- Closes the front of a spraying drone's electronics bay, between two flat frame plates 60 mm apart, and carries the forward camera.
- Datum: centre of the front slot; x across, y rearward. Both plates are 3.04 mm thick, with slots of 12.4 × 2.2 mm at (0, 0), at (±63.5, 15) turned 39° from the front line, and at (±82, 50.6) and (±82, 112.4) running fore and aft.
- A bulkhead closes the bay behind. Its side flanges have their outer faces at x = ±81.2 and start at y = 119; the wall must overlap them by at least 10 mm for a sealed lap.
- Camera: lens barrel 13 mm across, at x = 0 and mid-height, with M3 threads 11 mm to either side.
- Arm loads go through other pieces.
- Drifting spray and daily rinsing; the joints get sealant.
- 500 a year.

One strip can follow all five faces, which leaves no corner joints to seal. I cut it by laser from 1.52 mm 5052-H32, which takes a bend with an inside radius of one thickness, and make four bends from the ends inward. Anodising protects it from the spray.

The web is 60 mm high, so the plates rest on its edges. Seven tabs on each edge enter the slots: two on each long side and one on each other face. They are 12 mm wide, with 0.2 mm of play at either end. They stand out 2.8 mm, so they stay just below the outer faces of the 3.04 mm plates.

The sides run back to y = 133 and overlap the bulkhead's flanges by 14 mm. Their inner faces lie at 81.24 mm, which leaves a thin gap for sealant.

At the front, a 14 mm hole clears the lens barrel by 0.5 mm all round, and two 3.4 mm holes take the camera's screws.

The part in build123d (millimetres):

```python
"""Nose wall. The centre of the front slot, y = 0 in the brief, lies at y = -425 here; Z = 0 is mid-height."""

import math
from build123d import *

CLEAR = {3: 3.4, 4: 4.5, 5: 5.5, 6: 6.6}  # clearance holes, ISO 273 medium
THIN = 1.52
BAY = 60
NOSE_WALL = [(45, -425), (82, -395), (82, -292)]
BULKHEAD = [(56, -262), (80.4, -283), (80.4, -306)]  # it laps inside the nose wall, and shuts the power board's bay
SIDE_WALL = [(140.5, -206), (140.5, -96)]
TAIL_WALL = [(60, 204), (146, 168), (146, 22)]
TAB = (12, 2.8)
CAMERA_SCREW = 11


def across(half):
    """An open line from its right half, which starts nearest the middle."""
    return [*[(-x, y) for x, y in reversed(half)], *half]


def folded(middle, thickness):
    """The section of sheet that is bent along this middle line, with an inside radius of one thickness."""
    with BuildSketch(mode=Mode.PRIVATE) as section:
        with BuildLine():
            FilletPolyline(*middle, radius=1.5 * thickness) if len(middle) > 2 else Line(*middle)
        trace(line_width=thickness)
    return section.face()


def rod(d, start, end):
    """A cylinder from point to point, for bosses, ports and bores that lie across a piece."""
    way = Vector(end) - Vector(start)
    return Solid.make_cylinder(d / 2, way.length, Plane(start, z_dir=way))


WALL_LINES = {"nose": across(NOSE_WALL), "tail": across(TAIL_WALL), "right": SIDE_WALL, "left": [(-x, y) for x, y in SIDE_WALL],
              "bulkhead": across(BULKHEAD)}


def tabs(line):
    """Where a wall's tabs stand in the plates: one on a short face, two on a long one, none on a lap."""
    places = []
    for a, b in zip(line, line[1:]):
        a, b = Vector(a), Vector(b)
        for share in (0.2, 0.8) if (b - a).length > 100 else (0.5,) if (b - a).length > 40 else ():
            places.append(Location(a + (b - a) * share, math.degrees(math.atan2((b - a).Y, (b - a).X))))
    return places


def bay_wall(line):
    """A web between the plates, held by its tabs; Z = 0 is its middle."""
    with BuildPart(mode=Mode.PRIVATE) as wall:
        extrude(folded(line, THIN), BAY / 2, both=True)
        with Locations(*tabs(line)):
            Box(TAB[0], THIN, BAY + 2 * TAB[1])
    return wall.part


y = NOSE_WALL[0][1]
with BuildPart() as wall:
    add(bay_wall(WALL_LINES["nose"]))
    for x, d in ((0, 14), (CAMERA_SCREW, CLEAR[3]), (-CAMERA_SCREW, CLEAR[3])):
        add(rod(d, (x, y - 2, 0), (x, y + 2, 0)), mode=Mode.SUBTRACT)

result = wall.part
```
